A power shelf's controller slides into a bay 86.6 wide and 41.6 high, and its carrier must also be its front. From the bay's left edge, floor and the shelf's front (x, z, y): stops 4.5 high stand at y 118, and a socket behind takes the circuit board's edge, the board's underside being at z 6. Four M3 screws hold the board, at x 8.5 and 74, y 30 and 112. The front shows a jack 19.2 × 23.4 (middle x 13.3, from z 7.6), a display 35 × 27 (x 44.8, z 17.7), lamps of 2 mm (x 32.4, 45.4, 58.4, z 35) and 5 mm keys (x 72.4, z 7 to 27.1, pitch 6.7). A 1.5 mm lever at x 83 pivots at y 13, z 14.5 and works on a fixed 3 mm pin at y 15, z 6.6, which enters from the right to x 80.6. An M3 screw at x 78, z 35 locks it. Plugging takes 40 N. A spring at z 9 earths the left side. 3,000 a year.

I fold carrier and front from one 1 mm galvanised sheet: floor, two sides, and a face that rises from the floor and turns back at the top as a short brow. Turret punching and a press brake suit 3,000 a year.

A face held only by its bottom bend would flex under the lever and the keys. The sides therefore end 0.2 mm behind it and take the push. The tray is 85.4 wide, 0.6 mm clear at each side, and its floor meets the stops at y 118.

The right side is tall only at the front, where it holds the lever's pivot. A 4 mm high slot lets the fixed pin pass in from the rear, and behind y 20 the wall drops to 4.5 mm. A 6 mm hole in the left side admits the screwdriver for the pivot.

The face openings leave 0.2 to 0.5 mm round jack, display, lamps and keys. The lock screw runs in a formed, tapped collar. The powder is masked where the spring rubs.

CAD program (CadQuery, mm):

```python
"""Controller tray.

The bay's left edge is at x 4 here and its floor at z 1; y runs back from the shelf's front.
"""

import cadquery as cq

T = 1  # sheet, and inside bend radius
HEIGHT = 43.6
ROOF = HEIGHT - T
COLLAR = 1.1  # height of a collar tapped M3
PLAY = 0.6  # between coated pieces: the powder takes 0.24 of it
STANDOFF_D, DECK = 4.2, 6  # clinch standoffs M3 x 6
BOARD_T = 1.6
CONTROLLER_X, FACE_Y, CONTROLLER_L, CONTROLLER_TOP, BROW = (4.6, 90), -3, 118, ROOF - PLAY, 8
JACK_X, JACK_W, JACK_H, JACK_Z = 17.3, 19.2, 23.4, T + DECK + BOARD_T
SCREEN, SCREEN_W, SCREEN_H = (48.8, 18.7), 35, 27
LAMPS, LAMP_D = [(SCREEN[0] + 0.6 + 13 * i, 36) for i in (-1, 0, 1)], 2
KEYS = [(76.4, 8 + 6.7 * i) for i in range(4)]
KEY_D = 5
PROCESSOR_HOLES = [(x, y) for x in (12.5, 78) for y in (30, 112)]  # the first earths the jack's shell
LEVER_SLOT = (85.5, 88, 5.5, 38.6)
PIVOT = (13, 15.5)
CATCH = (15, 7.6)
CATCH_D = 3
LOW_WALL = 5.5
LOCK = (82, 36)


def block(x0, x1, y0, y1, z0, z1):
    return cq.Workplane("XY", origin=(x0, y0, z0)).box(x1 - x0, y1 - y0, z1 - z0, centered=False)


left, right = CONTROLLER_X
front = FACE_Y + T + 0.2  # the walls stand close behind the face, and take its load

# floor and side walls
tray = (
    block(left, right, front, CONTROLLER_L, T, CONTROLLER_TOP)
    .edges("|Y and <Z").fillet(2 * T)
    .cut(
        block(left + T, right - T, front, CONTROLLER_L, 2 * T, CONTROLLER_TOP)
        .edges("|Y and <Z").fillet(T)
    )
    .cut(block(left + 2 * T, right - 2 * T, FACE_Y, FACE_Y + 2 * T, T, 2 * T))
    .cut(block(left, right, FACE_Y, BROW + 1, CONTROLLER_TOP - 2.5 * T, HEIGHT))
)

# the right wall passes under the catch pin
tray = (
    tray
    .cut(block(right - T, right, CATCH[0] - CATCH_D / 2 - 1, CONTROLLER_L,
               LOW_WALL, CATCH[1] + CATCH_D / 2 + 0.4))
    .cut(block(right - T, right, PIVOT[0] + 7, CONTROLLER_L, LOW_WALL, HEIGHT))
)

# face, with its brow above and a short flange below
face = (
    block(left, right, FACE_Y, BROW, T, CONTROLLER_TOP)
    .edges("|X and <Y").fillet(2 * T)
    .cut(
        block(left, right, FACE_Y + T, BROW, 2 * T, CONTROLLER_TOP - T)
        .edges("|X and <Y").fillet(T)
    )
    .cut(block(left, right, FACE_Y + 2.5 * T, BROW, T, 2 * T))
)
tray = tray.union(face)

for x in (left, right):  # corner reliefs
    tray = tray.cut(block(x - 2.5 * T, x + 2.5 * T, FACE_Y, 2 * T, T, 3.5 * T))

face_openings = (
    cq.Workplane("XZ", origin=(0, FACE_Y, 0))
    .pushPoints([(JACK_X, JACK_Z + JACK_H / 2)]).rect(JACK_W + 1, JACK_H + 1)
    .pushPoints([SCREEN]).rect(SCREEN_W + 0.8, SCREEN_H + 0.8)
    .pushPoints(KEYS).circle((KEY_D + 0.4) / 2)
    .pushPoints(LAMPS).circle((LAMP_D + 0.9) / 2)
    .extrude(-T)
)
x0, x1, z0, z1 = LEVER_SLOT
tray = tray.cut(face_openings).cut(block(x0, x1, FACE_Y, FACE_Y + T, z0, z1))

# tapped collar for the lock
tray = (
    tray
    .union(cq.Workplane("XZ", origin=(LOCK[0], FACE_Y + T, LOCK[1])).circle((3 + T) / 2).extrude(-COLLAR))
    .cut(cq.Workplane("XZ", origin=(LOCK[0], FACE_Y, LOCK[1])).circle(3 / 2).extrude(-(COLLAR + T)))
)

# standoffs, and the pivot
tray = (
    tray
    .cut(cq.Workplane("XY", origin=(0, 0, T)).pushPoints(PROCESSOR_HOLES).circle(STANDOFF_D / 2).extrude(T))
    .cut(cq.Workplane("YZ", origin=(right, *PIVOT)).circle(STANDOFF_D / 2).extrude(-T))
    .cut(cq.Workplane("YZ", origin=(left, *PIVOT)).circle(6 / 2).extrude(T))  # for the pivot screw's driver
)

result = tray
```
